Each hoist has two of these, 6,000 a year, on opposite sides of the sheave's 35-tooth gear (module 1.75, 25 degrees), at 40 mm centres, which they drive at 3.9 to 1 with 52 N m each at the rated load and 84 at most. From the load chain's plane, that gear lies at 31.1 to 57.1 mm; a 12 mm bronze bush runs from 20 to 30.5 mm, and a 12 mm flanged bush from 69 to 76 mm. A 45-tooth wheel, 10 mm wide, sits at 58 to 68 mm and must turn with the pinion, and fitters should be able to put the two together in any position; the gears are greased, under a cover, and work a few times a day.

At 3.9 to 1 against 35 teeth, the pinion gets nine. Nine also divides into the wheel's 45, so each step round the pinion is exactly five wheel teeth, and no position is wrong.

That lets the teeth do a second job. They run on past the gear and are turned down from 20.25 to 17.4 mm, which makes a nine-tooth spline for the wheel from the same hobbing. At 84 N m its flanks carry 84,000 / 7.9 / (9 x 1.7 x 10) = 70 MPa. The full teeth end at 58 mm and form the wheel's shoulder; the outer bush's flange keeps it on, with 1 mm of end play.

Both journals are just under 12 mm, below the 12.95 mm tooth root, so the hob passes over them. A profile shift of 0.45 prevents undercut.

The steel is 20MnCr5, case-hardened to 60 HRC and ground on the journals. Contact stress is high, an estimated 1,800 MPa at the rated load, and needs a wear test.

CAD program (CadQuery, mm):

```python
"""Gear pinion. Its teeth are topped at one end to make a spline; the wheel sits on it between the full teeth and the outer bush."""

from math import acos, cos, degrees, pi, radians, sin, tan
import cadquery as cq

GAP, PLATE_T = 40, 5
FACE = GAP / 2 + PLATE_T
PLAY = 0.2
BUSH = (12, 14, 7)
BUSH_FLANGE = (17, 5.5)
GEAR_PINION = (1.75, 9, 0.45, 20.25, 25)
WHEEL_AT = 58
WHEEL_W = 10
WHEEL_SEAT = 17.5
END_PLAY = 1  # it takes up the scatter in the drawn cover's depth
SUPPORT_AT, SUPPORT_T = WHEEL_AT + WHEEL_W + END_PLAY + 1, 5


def radial(radius, angle):
    return radius * cos(radians(angle)), radius * sin(radians(angle))


def stepped(start, steps, ends=0.5):
    """Half section of a shaft with chamfered ends; each step is (diameter, z of its end)."""
    points, z = [], start
    for d, end in steps:
        points, z = points + [(d / 2, z), (d / 2, end)], end
    first, last = points[0][0], points[-1][0]
    return [(0, start), (first - ends, start), (first, start + ends), *points[1:-1], (last, z - ends), (last - ends, z), (0, z)]


def teeth(module, count, shift, tip_d, angle):
    """Outline of an involute gear with a tooth on +X; its root lies inside the base circle."""
    pressure = radians(angle)
    base, root = module * count / 2 * cos(pressure), module * (count / 2 - 1.25 + shift)
    half = (pi / 2 + 2 * shift * tan(pressure)) / count + tan(pressure) - pressure
    radii = [base + (tip_d / 2 - base) * (k / 4) ** 2 for k in range(5)]
    flank = [(r, degrees(half - tan(acos(base / r)) + acos(base / r))) for r in radii]
    foot, land, pitch = flank[0][1], flank[-1][1], 360 / count
    outline = cq.Workplane("XY").moveTo(*radial(root, -foot))
    for k in range(count):
        at = k * pitch
        rising = [radial(r, at - a) for r, a in flank]
        falling = [radial(r, at + a) for r, a in reversed(flank)]
        outline = (
            outline.lineTo(*rising[0])
            .spline(rising[1:], includeCurrent=True)
            .threePointArc(radial(tip_d / 2, at), radial(tip_d / 2, at + land))
            .spline(falling[1:], includeCurrent=True)
            .lineTo(*radial(root, at + foot))
            .threePointArc(radial(root, at + pitch / 2), radial(root, at + pitch - foot))
        )
    return outline.close()


PINION_AT = GAP / 2 + 2 * PLAY
PINION_STEPS = [(BUSH[0] - 0.07, FACE + BUSH_FLANGE[1] + PLAY), (GEAR_PINION[3], WHEEL_AT),
                (WHEEL_SEAT - 0.1, WHEEL_AT + WHEEL_W), (BUSH[0] - 0.04, SUPPORT_AT + SUPPORT_T)]


def pinion_teeth(tip_d):
    module, count, shift, _, angle = GEAR_PINION
    return teeth(module, count, shift, tip_d, angle)


shaft = (
    cq.Workplane("XZ")
    .polyline(stepped(PINION_AT, PINION_STEPS))
    .close()
    .revolve(360, (0, 0, 0), (0, 1, 0))
)
pinion = shaft.intersect(pinion_teeth(GEAR_PINION[3] + 0.1).extrude(SUPPORT_AT + SUPPORT_T))

result = pinion
```
